- Links an air cylinder's piston to a separately guided shaft, pushing and pulling it.
- Heights are from the shoulder that sits on the piston.
- Piston: 25 mm recess, 2 mm deep, then an M12 × 1.25 thread 23 mm long.
- Cover: a 25 mm plain bush and an O-ring of 24.5 mm free bore. They work on the rod between 5 and 60 mm, and the rod's upper end is pushed through them at assembly.
- Shaft: ends in a button 5 mm thick, 17.9 mm long and 11.9 mm wide, underside at 66 mm, on a neck 8 mm across and 6 mm long. Its axis may be 0.5 mm off.
- The cylinder must unhook by sliding 22 mm sideways, along the button's length.
- Load: 5,000 N push, 4,500 N pull.
- Air side, 10 to 60 °C; 400 a year.

Unhooking sideways while still pulling calls for a T-slot straight across the rod's end. Its lower part is 13 mm wide and 5.1 mm high for the button. The upper part is 9 mm wide for the neck, so the shaft can float 0.5 mm each way.

I turn the rod from C45, mill the slot, grind to 24.92 mm and hard chrome it for the seal. The slot's floor is at 65.9 mm, beyond the stretch where bush and seal work.

The slot leaves sharp edges that would cut the O-ring at assembly. So the last 12 mm is only 23.5 mm across, smaller than the seal's free bore, and a 15° cone opens the seal gently behind it.

Under full pull each side of the slot carries 2,250 N on 72 mm², or 31 MPa. Bending brings that to about 160 MPa, which C45 bears. The stud is 22 mm long, with a relief under the shoulder so that it seats flat.

The model, in OpenSCAD:

```openscad
// Piston rod.

$fn = 96;

NOSE_ANGLE = 15;
ROD_SIZE = 25;
ROD_L = 76;
NOSE_D = 23.5;  // the slotted nose passes the rod seal without touching
NOSE_L = 12;
ROD_D = ROD_SIZE - 0.08;
PISTON_THREAD = 12;
PISTON_PITCH = 1.25;
ROD_STUD_L = 22;
BUTTON_T = 5;
NECK_D = 8;
CLAW_T = 5;
FLOAT = 0.5;
BACKLASH = 0.1;
KEY_SLOT_W = 12;
eps = 0.01;

// Revolves an outline of [diameter, z] points about z.
module turned(points) {
    rotate_extrude()
        polygon([for (p = points) [p[0] / 2, p[1]]]);
}

// Length of a lead-in cone between two diameters.
function taper(d, nose) = (d - nose) / 2 / tan(NOSE_ANGLE);

// Diameter and length of a thread's relief.
function neck(d, pitch) = [round((d - 1.5 * pitch) * 10) / 10, 2 * pitch];

// A threaded stud with its relief, below z = 0.
module stud(d, pitch, length) {
    relief = neck(d, pitch);
    neck_d = relief[0];
    neck_l = relief[1];
    turned([[0, eps], [0, -length], [neck_d, -length], [d, (d - neck_d) / 2 - length],
            [d, -neck_l], [neck_d, -neck_l], [neck_d, eps]]);
}

// Slot across the nose: narrow for the neck, wide below it for the button.
module key_slot() {
    rotate([90, 0, 0])
        linear_extrude(height = 2 * ROD_D, center = true)
            translate([0, ROD_L - CLAW_T]) {
                neck_w = NECK_D + 2 * FLOAT;
                button_w = KEY_SLOT_W + 2 * FLOAT;
                button_h = BUTTON_T + BACKLASH;
                translate([-neck_w / 2, -eps])
                    square([neck_w, CLAW_T + 2 * eps]);
                translate([-button_w / 2, -button_h])
                    square([button_w, button_h]);
            }
}

nose = ROD_L - NOSE_L;

difference() {
    union() {
        turned([[0, 0], [ROD_D, 0], [ROD_D, nose - taper(ROD_D, NOSE_D)],
                [NOSE_D, nose], [NOSE_D, ROD_L], [0, ROD_L]]);
        stud(PISTON_THREAD, PISTON_PITCH, ROD_STUD_L);
    }
    key_slot();
}
```
